A hose coupling for water and diesel, used outdoors from -20 to 70 °C at up to 17 bar, needs one face seal in each socket, 50,000 a year. The seal goes in by hand through a 63.7 mm bore and must stay in a groove 68.3 mm across and 7.1 mm wide when no hose is connected. Measured from the groove's flat shoulder, which has a 50 mm passage through it, the nose of the hose adapter, 63.1 mm across, comes to rest 5.6 mm away when locked.

Diesel rules out EPDM, so the seal is nitrile rubber. It is a plain flat ring, 6.35 mm thick: the adapter's nose stops 5.6 mm from the shoulder and squeezes it by 0.75 mm, or 12%. The same 0.75 mm is its end play in the groove when the socket is empty.

At 66.7 mm across, it overlaps the bore by 1.5 mm all round, so it cannot drop out, yet it can be folded and pushed through. It has 0.8 mm of room around it in the groove. The 50.8 mm hole is just larger than the 50 mm passage, so a centred gasket leaves the flow clear.

It is compression moulded with the parting at mid height, which keeps flash off both sealing faces. All edges are rounded to 0.5 mm.

The part in CadQuery (millimetres):

```python
"""Gasket."""

import cadquery as cq

GASKET_D, GASKET_BORE, GASKET_T = 66.7, 50.8, 6.35  # standard 2 inch gasket

result = (
    cq.Workplane("XY")
    .circle(GASKET_D / 2)
    .circle(GASKET_BORE / 2)
    .extrude(GASKET_T)
    .edges("%CIRCLE")
    .fillet(0.5)
)
```
